- Joins two drives in a robot's shoulder: the pitch drive turns it, and it carries the roll drive with the arm. The same part serves both arms.
- Datum: where the axes cross; x along pitch, y along roll.
- Pitch output: face at x -56, 28 across, 12 mm spigot, four M3 threads on radius 10.5, and a 3 mm dowel on that radius, on opposite sides for left and right.
- Roll drive: back face at y 27. M3 threads at (x, z) = (-37, ±13) and (25.6, 0). Its motor, 24 across, sticks out at x -25.5.
- On the roll axis behind it: a plain bush, 12 outside, for the arm's second bearing.
- Rear cover: M2.5 screws at x 0, z ±16.
- Load: 5 N m of tilt; 14 N m of twist before a clutch slips.
- Room: near the pitch output it turns inside a bore of 73.5.
- 1,600 a year.

Two faces at right angles, 14 N m and little room: I bend one strip of sheet. A milled angle would waste most of its block.

The bore sets the width. With the outer face at y 30, a leg 36 wide has its corners at √(30² + 18²) = 35.0 mm, inside the bore's radius of 36.75.

That leaves thickness and material. At 3 mm, 14 N m gives 3 x 14,000 / (36 x 9) = 130 MPa of shear, or 225 equivalent. Mild steel would be at its limit and soft aluminium beyond it, so it is C45, bent soft, then hardened and tempered to 30 HRC. The bend radius is 4.5 mm.

The rear leg widens into a lid that closes the drive's back. The motor's hole, 24.6 mm, takes most of the strip's width there, but the drive's case is screwed on at both sides of it and bridges it.

Two dowel holes let one part fit either arm. The bush sits in a reamed 12 mm hole.

CAD program (build123d, mm):

```python
"""Shoulder bracket."""

import math
from types import SimpleNamespace as Sizes
from build123d import *

FAR = 1300  # past every piece
SEAT_FIT = 0.01
BEND, HARD_BEND = 1.25, 1.5  # inside bend radius in thicknesses; the same in C45
CLEAR = {2: 2.4, 2.5: 2.9, 2.9: 3.2, 3: 3.4, 3.5: 3.9, 4: 4.5, 5: 5.5, 6: 6.6}  # ISO 273 medium
BEAM_X = 149
END_T = 5
SHOULDER_X = 272
ROLL_Y = -35
ARM_T = 3
IDLER = (10, 12, 7, (18, 1))
PINION_TEETH = 17
GEAR_TEETH = 68
LARGE = Sizes(name="Large", module=0.6, face=8, gearhead=(28, 32), can=(24, 16), pilot=14, motor_holes=11, spindle=5, journal=(8, 10, 5), boss=13.5, plate=3, length=62, wall=2,
              stem=10, rear=(8, 16, 5), rear_bearing="688", rear_sink=1.5, front=(15, 24, 5), bearing="6802", clip=Sizes(groove=14.3, lug=3.6, back=2.2, gap=3.3, hole=1.7, edge=1.2),
              horn=28, horn_t=4, horn_holes=10.5, spigot=12, screw=3, small=2.5, columns=[(37, 13), (37, -13), (-25.6, 0)], column=2.8, extra=(6.5, 9),
              screws=("M2.5x6", "M2.5x8"), torque=(8, 12))
MEDIUM = Sizes(name="Medium", module=0.4, face=6.5, gearhead=(22, 28), can=(20, 16), pilot=10, motor_holes=8.5, spindle=4, journal=(6, 8, 5), boss=11.5, plate=2.5, length=61, wall=1.7,
               stem=8, rear=(8, 9, 6), rear_bearing=None, rear_sink=0, front=(10, 19, 5), bearing="6800", clip=Sizes(groove=9.6, lug=3.3, back=1.8, gap=2.4, hole=1.5, edge=0.8),
               horn=22, horn_t=3.5, horn_holes=8.3, spigot=8, screw=2.5, small=2, columns=[(s * 11.8, t * 13.6) for s in (1, -1) for t in (1, -1)], column=2.4, extra=(5.5, 7.5),
               screws=("M2x6", "M2x6"), torque=(3, 5))
WEB_T = 2
CLIP_GROOVE = 1.1
MOTOR_FLOAT = 0.3
for size in (LARGE, MEDIUM):
    size.centres = size.module * (PINION_TEETH + GEAR_TEETH) / 2
    size.pocket = size.module * (GEAR_TEETH + 2) / 2 + 0.8
    size.bay = size.gearhead[0] / 2 + MOTOR_FLOAT
    size.nose_z = size.length - size.horn_t - 0.5
    size.seat_z = size.nose_z - size.front[2] - 0.8
    size.gear_z = size.seat_z - 0.5 - size.face
    size.floor_z = size.gear_z - 0.4
    size.web_z = size.floor_z - WEB_T
    size.foot_z = size.gear_z - CLIP_GROOVE - size.clip.edge
    size.case_z = size.seat_z + 1
    size.cover_z = size.case_z + size.plate
    size.rear_seat = size.rear[1] - (SEAT_FIT if size.rear_bearing else 0), size.rear_sink + size.rear[2]  # across, deep
    size.pinion_l = size.nose_z - 0.2 - size.gear_z
    size.cover_taps, size.back_taps = 2.5 * size.small, 2.8 * size.screw
    size.tail = size.can[0] + 2 * MOTOR_FLOAT  # the hole in a bracket, for the motor's end
    size.motor_screws = [(size.centres, s * size.motor_holes) for s in (1, -1)]
DOWEL_HOLE = 3.1
HERE = Location()
ALONG_X = Plane.YZ.location


def at(origin, z=(0, 0, 1), x=None):
    return Plane(origin, x_dir=x, z_dir=z).location


def tan(degrees):
    return math.tan(math.radians(degrees))


def polar(r, degrees):
    return r * math.cos(math.radians(degrees)), r * math.sin(math.radians(degrees))


def figure(*run, r=0):
    """A flat outline: a point is reached by a line, a list of two by an arc, a longer list by a smooth curve. r rounds the corners."""
    with BuildSketch() as sketch:
        with BuildLine():
            here = run[0]
            for step in (*run[1:], run[0]):
                if isinstance(step, list):
                    (ThreePointArc if len(step) == 2 else Spline)(here, *step)
                elif math.dist(here, step) > 1e-6:
                    Line(here, step)
                here = step[-1] if isinstance(step, list) else step
        make_face()
        if r:
            fillet(sketch.vertices(), r)
    face = sketch.face()
    return face if face.normal_at().Z > 0 else -face


def slab(face, low, high, place=HERE):
    return place * Solid.extrude(Pos(0, 0, low) * face, (0, 0, high - low))


def rod(place, d, low, high, lean=0):
    """A round bar, d across at its low end; lean widens it upward."""
    foot = Plane((0, 0, low))
    return place * (Solid.make_cone(d / 2, d / 2 + (high - low) * tan(lean), high - low, foot) if lean else Solid.make_cylinder(d / 2, high - low, foot))


def strip(path, t, low, high, place=HERE, bend=BEND):
    """Bent sheet: path gives the corners of one face, the metal lies to its left, and it runs from low to high along the place's z."""
    points = [Vector(*p) for p in path]
    ways = [(b - a).normalized() for a, b in zip(points, points[1:])]
    left = [Vector(-w.Y, w.X) for w in ways]
    sides = []
    for shift in (0, t):
        run = [tuple(points[0] + left[0] * shift)[:2]]
        for corner, a, b, m, n in zip(points[1:], ways, ways[1:], left, left[1:]):
            turn = math.copysign(1, a.cross(b).Z)
            r = bend * t + (t if turn > 0 else 0)
            centre = corner + (m + n) * (turn * r / (1 + m.dot(n)))
            run += [tuple(centre - k * (turn * r - shift))[:2] for k in (m, (m + n).normalized(), n)]
        sides.append([*run, tuple(points[-1] + left[-1] * shift)[:2]])
    run = []
    for side in (sides[0], sides[1][::-1]):
        run += [side[0], *(step for k in range(1, len(side) - 1, 3) for step in (side[k], side[k + 1:k + 3])), side[-1]]
    return slab(figure(*run), low, high, place)


def cut(*tools):
    add(list(tools), mode=Mode.SUBTRACT)


def drill(d, points, place=HERE, low=-FAR, high=FAR):
    cut(*(rod(place * Pos(*p), d, low, high) for p in points))


ROLL_REAR = ROLL_Y + LARGE.length
BALL_REAR_FIXES = [(0, 16), (0, -16)]


def horn_points(servo):
    return [polar(servo.horn_holes, 45 + 90 * k) for k in range(4)]


def horn_seat(servo, place, low, high, dowels=(0, 180)):
    """Holes for a horn's spigot, its screws and its dowel, which lies on either side as the arm is left or right."""
    drill(servo.spigot + 0.2, [(0, 0)], place, low, high)
    drill(CLEAR[servo.screw], horn_points(servo), place, low, high)
    drill(DOWEL_HOLE, [polar(servo.horn_holes, a) for a in dowels], place, low, high)


PITCH_HORN = BEAM_X + END_T + LARGE.length - SHOULDER_X


def servo_lid(servo):
    """The outline that closes a servo's back."""
    with BuildSketch() as lid:
        Circle(servo.pocket + servo.wall)
        with Locations((servo.centres, 0)):
            Circle(servo.bay + servo.wall)
        with Locations(*servo.columns):
            Circle(servo.column + 1.2)
    return lid.face()


def lid_holes(servo, place, low, high):
    """For a servo's back screws, and for its motor's end."""
    drill(CLEAR[servo.screw], servo.columns, place, low, high)
    drill(servo.tail, [(servo.centres, 0)], place, low, high)


half, rear = LARGE.horn / 2 + 4, ROLL_REAR + ARM_T
lid = at((0, ROLL_REAR, 0), (0, 1, 0), (-1, 0, 0))
with BuildPart() as bracket:
    add(strip([(0, rear), (PITCH_HORN, rear), (PITCH_HORN, 0)], ARM_T, -half, half, bend=HARD_BEND))
    add(rod(ALONG_X, 2 * half, PITCH_HORN, PITCH_HORN + ARM_T))
    add(slab(servo_lid(LARGE), 0, ARM_T, lid))
    horn_seat(LARGE, ALONG_X, PITCH_HORN - 1, PITCH_HORN + 5, (90, -90))
    lid_holes(LARGE, lid, -1, 5)
    drill(IDLER[1], [(0, 0)], lid, -1, 5)
    drill(2.5, BALL_REAR_FIXES, lid, -1, 5)

result = bracket.part
```
